- Joins a sheet-metal motor cover to the side of a rotary indexer's cast body, coolant-tight.
- Datum: y back from the work face, z up from the table.
- Cover: 2.5 mm sheets end on the flange's outer side; outline y 33 to 180, z 10 to 223, lower front corner 5 mm radius.
- Body: flat side face, ending at y 145 (at y 137 from z 24 to 38, where a clamping slot runs out), with a 2 mm rubber gasket squeezed to 1.6 mm. M6 tapped holes (y, z): 45,180; 55,210; 100,210; 138,195; 138,95; 126,19; 42,19.
- Passing through: gear case, y 44 to 124, z 20 to 168, lower corners 12 mm radius, shifting up to 0.4 mm when play is reset; oil union, 14 mm hexagon, at 122, 171.5; home switch at y 101, up to z 200.
- Load: the cover and its units, among them a 1.5 kg booster 211 mm out: 1.5 × 9.81 × 0.211 = 3.1 N m. Sheets, lids and hood, about 7 kg at 190 mm, add 7 × 9.81 × 0.19 = 13 N m: 16 N m in all.
- Flood coolant outside. 400 a year.

A gasket seals only if the metal behind it stays flat, and 2.5 mm sheet would bow between the screws. The cover therefore ends in a closed frame of mild steel plate, 7 mm thick. It is laser-cut with 3 mm of extra thickness, welded to the sheets, and only then faced and drilled, because the weld's heat pulls it out of flat.

- **Front rim:** 10 mm wide, of which the sheet takes 2.5 mm. The 7.5 mm left cannot take a 10 mm screw head, so the front has no screws between z 19 and 180. The plate alone would not bridge that stretch: under a gasket that pushes with some 8 N per mm, a bar of 10 × 7 mm bows by 8 × 161⁴ / (384 × 210000 × 286) = 0.2 mm, half the gasket's squeeze. The front sheet, welded on edge along the rim, keeps it straight: even 50 mm of its width is ninety times as stiff as the bar.
- **Window:** 1 mm clear of the gear case at sides and bottom, more than the 0.4 mm it shifts. It widens at the rear for the oil union and rises to z 202 over the home switch.
- **Lower corners:** the window's 13 mm radii leave room for a screw in each.
- **Rear:** behind the body's edge at y 145 the plate is solid, and closes the cover's end there.

The model, in CadQuery:

```python
"""Cover flange, drawn flat: X and Y are the brief's y and z. The gasket's side is at Z = 0, and Z rises away from the body."""

from math import cos, radians, sin
import cadquery as cq

CLEAR = {3: 3.4, 4: 4.5, 5: 5.5, 6: 6.6, 8: 9}


def polar(r, angle):
    return r * cos(radians(angle)), r * sin(radians(angle))


def rounded(corners):
    """The sketch of an outline; a third number is its corner's radius."""
    points = [c[:2] for c in corners]
    sketch = cq.Sketch().polygon(points + points[:1])
    for u, v, *r in corners:
        if r:
            sketch.reset().vertices(cq.selectors.NearestToPointSelector((u, v, 0))).fillet(r[0])
    return sketch.reset()


CENTRE = 135
WHEEL_AT = 74
WHEEL_W = 20
WORM_Y = WHEEL_AT + WHEEL_W / 2
PORT_R = 73
PORT_ANGLES = (-30, -90)
PORTS = [polar(PORT_R, angle) for angle in PORT_ANGLES]
OIL_Y = 122
OIL_Z = CENTRE - PORTS[0][1]
CASE_HALF = 40
CASE_BOTTOM = 20
CASE_TOP = 168
CASE_CORNER = 8
CASE_CHIN = 12
CASE_SLOPE_Z = 153
WALL = 2.5
MOUNT_T = 7
COVER_FRONT = 33
COVER_BACK = 180
COVER_BOTTOM = 10
COVER_STEP = 223
COVER_PLACES = [(45, 180), (55, 210), (100, 210), (138, 195), (138, 95), (126, 19), (42, 19)]
MOUNT_FRONT, MOUNT_REAR, MOUNT_LOW, MOUNT_HIGH = WORM_Y - CASE_HALF - 1, WORM_Y + CASE_HALF + 1, CASE_BOTTOM - 1, 202
MOUNT_WINDOW = [(MOUNT_FRONT, MOUNT_LOW, CASE_CHIN + 1), (MOUNT_REAR, MOUNT_LOW, CASE_CHIN + 1), (MOUNT_REAR, CASE_SLOPE_Z, 5), (OIL_Y + 10, CASE_SLOPE_Z + 7, 5), (OIL_Y + 10, OIL_Z + 8, 5),
                (112, MOUNT_HIGH, 5), (56, MOUNT_HIGH, 5), (56, CASE_TOP + 1, 3), (MOUNT_FRONT, CASE_TOP + 1, CASE_CORNER + 1)]  # it passes over motor, gear case, oil union and home switch
MOUNT = [(COVER_FRONT, COVER_BOTTOM, 2 * WALL), (COVER_BACK, COVER_BOTTOM), (COVER_BACK, COVER_STEP), (COVER_FRONT, COVER_STEP)]
outline = MOUNT
t = MOUNT_T
places = COVER_PLACES
d = CLEAR[6]
window = MOUNT_WINDOW

plate = cq.Workplane("XY").placeSketch(rounded(outline)).extrude(t)
opening = cq.Workplane("XY").placeSketch(rounded(window)).extrude(t)
holes = cq.Workplane("XY").pushPoints(places).circle(d / 2).extrude(t)

result = plate.cut(opening).cut(holes)
```
